- A strain-wave reducer's thin steel cup is screwed by its boss to the tilting part of a robot wrist. This part lies under the screw heads and spreads their force over the boss.
- Boss: 32 mm across, 4 mm thick, bore 16 mm, with eight holes for M3 on a 24 mm circle. Screws are class 12.9 with 5.5 mm heads.
- Outside 32 mm the cup's floor is only 0.6 mm thick and flexes; nothing may touch it.
- A 9 mm shaft turns through the middle.
- Free depth above the boss: 17 mm, screw heads included.
- The joint passes 74 N m at peak, by friction alone, on a diamond-coated shim under the boss.
- Fluid grease, no corrosion. 1,500 a year.

Friction has to carry 74 N m at 12 mm radius, which is 6.2 kN round the circle. So the screws are tightened hard, and the ring must take their heads without sinking in. At roughly 3.8 kN a screw, a head presses on 14.7 mm² with about 260 MPa. S355 stands that.

The ring is 2 mm thick and as wide as the boss, 32 mm, so it presses on nearly all of it and never on the flexing floor. The 16.4 mm bore leaves the shaft well clear. Eight 3.4 mm holes on the 24 mm circle leave 2.3 mm of metal outside and 2.1 mm inside, and every head lies fully on the ring.

It is flat, with no threads or fits, so laser cutting finishes it. Tumbling takes off the burr, which would otherwise hold the faces apart. It stays bare, as it lives in grease.

The part in build123d (millimetres):

```python
"""Bend clamp ring."""

import math
from collections import namedtuple
from build123d import *

Bolts = namedtuple("Bolts", "name spots size grip length head", defaults=["ISO4762"])  # spots lie on the tapped face and look toward the heads
Wave = namedtuple("Wave", "name size ratio torque outside width pcd screws cup boss boss_thick bore boss_pcd boss_screws hub hub_high shaft grams")


def polar(radius, angle):
    return radius * math.cos(math.radians(angle)), radius * math.sin(math.radians(angle))


def lift(height):
    return Pos(0, 0, height)


def circle(centre, pcd, count, start=0):
    return [centre * Pos(*polar(pcd / 2, start + k * 360 / count)) for k in range(count)]


CLEARANCE = {3: 3.4, 4: 4.5, 5: 5.5, 6: 6.6, 8: 9, 10: 11, 12: 13.5}
WAVE_5 = Wave("Bend reducer", 20, 80, 34, 70, 7.5, 62, 12, 21.3, 32, 4, 16, 24, 8, 21, 4.7, 9, (130, 56, 84))
SHIM = 0.2  # friction shim under the cup's boss
SHEET = 2
BEND_SPLINE_Y = 50
CUP_5_SEAT = BEND_SPLINE_Y - WAVE_5.cup - SHIM
CUP_5_BOLTS = Bolts("flexspline screws", circle(lift(CUP_5_SEAT), WAVE_5.boss_pcd, WAVE_5.boss_screws), 3, SHIM + WAVE_5.boss_thick + SHEET, 10)


def make_round_cover(diameter, bolts, at, eye=0, thickness=SHEET, eye_x=0):
    with BuildPart() as cover:
        with BuildSketch():
            Circle(diameter / 2)
            with Locations(*[tuple((at.inverse() * s).position)[:2] for s in bolts.spots]):
                Circle(CLEARANCE[bolts.size] / 2, mode=Mode.SUBTRACT)
            if eye:
                with Locations((eye_x, 0)):
                    Circle(eye / 2, mode=Mode.SUBTRACT)
        extrude(amount=thickness)
    return cover.part


wave = WAVE_5
bolts = CUP_5_BOLTS
thickness = SHEET

result = make_round_cover(wave.boss, bolts, Pos(), wave.bore + 0.4, thickness)
```
